Water and stones leave a pool cleaner's rubber valve through this pipe, which runs up inside the hose pipe. h is measured from the end of the valve's outlet, upward.

- The valve's soft outlet grips it over the last 16 mm, h = -16 to 0, on a 26 mm diameter. The passage there is 23 mm wide. A hard ring of 30.4 mm bore, already on the outlet, squeezes it onto the pipe from h = -10.3 to -4.7. Pushed on by wet hands, the outlet must then hold 50 N, so that the valve draws the pipe out for service.
- A clamp with a 28 mm bore has a tooth of 26.1 mm bore at h = 34.5. The pipe is pushed up through it and must not slip back while the clamp is tight. Loosened for service, the clamp must let it go.
- The hose pipe's bore is 31.8 mm at h = 40, 28.8 at h = 201 and 30.5 at its end, h = 288. Leave a gap of 1 mm or more all round, as suction passes there.
- 53 to 72 litres a minute, with stones of 8 mm.
- Chlorinated water; 20,000 a year.

It is a long, hidden, wet tube, so PP is enough, and moulding adds the grips at no extra step. It is 302 mm long and 26 mm outside, which leaves 1.4 mm of gap where the hose pipe is narrowest.

A core 302 mm long would need much draft from one end. Two cores meet in the middle instead, so the bore tapers from 23 mm at both ends to 20.2 mm. There 72 litres a minute runs at 1,200,000 / 320 = 3.7 m/s, and 8 mm stones pass.

The nose starts at 24.8 mm and rises to a barb only 0.3 mm high, as a wet hand must push the outlet over it. A 30 mm collar stops the outlet at h = 0. The 50 N hold is to be tested.

Six ridges of 27.4 mm diameter stand at 3 mm pitch at the clamp. Their upper flanks are gentle, to pass the tooth, and their lower ones 45°, to hold in the tight clamp and to slide out of the loosened one.

The part in CadQuery (millimetres):

```python
"""Inner pipe. z runs up its axis; the end of the valve's outlet, h = 0, is at z = 134."""

import cadquery as cq

INNER_R, INNER_S, INNER_BORE = 13, (118, 420), (11.5, 10.1)
BARB_H, BARB_L = 0.3, 4  # at the inner pipe's tapered nose
RIDGE_S, RIDGES, RIDGE_PITCH, RIDGE_R = 153.5, 6, 3, 13.7
DIAPHRAGM_S = 134


def inner_bore():
    return [(INNER_BORE[0], INNER_S[0]), (INNER_BORE[1], sum(INNER_S) / 2), (INNER_BORE[0], INNER_S[1])]


def barb(nose_r):
    """The low bead at the pipe's nose. A wet hand pushes it past the ring on the valve's outlet, and it catches just below that ring."""
    crest = INNER_S[0] + BARB_L
    return [(nose_r, INNER_S[0]), (INNER_R + BARB_H, crest), (INNER_R + BARB_H, crest + 0.6), (INNER_R, crest + 1)]


def make_inner_pipe():
    s1 = INNER_S[1]
    stop = [(INNER_R, DIAPHRAGM_S), (INNER_R + 2, DIAPHRAGM_S), (INNER_R + 2, DIAPHRAGM_S + 1.8), (INNER_R, DIAPHRAGM_S + 2.2)]
    ridges = [(r, RIDGE_S + k * RIDGE_PITCH + ds) for k in range(RIDGES) for r, ds in ((INNER_R, 0), (RIDGE_R, 0.7), (RIDGE_R, 1), (INNER_R, 2.3))]
    profile = barb(INNER_R - 0.6) + stop + ridges + [(INNER_R, s1 - 0.5), (INNER_R - 0.5, s1)] + inner_bore()[::-1]
    return cq.Workplane("XZ").polyline(profile).close().revolve(360, (0, 0, 0), (0, 1, 0))


result = make_inner_pipe()
```
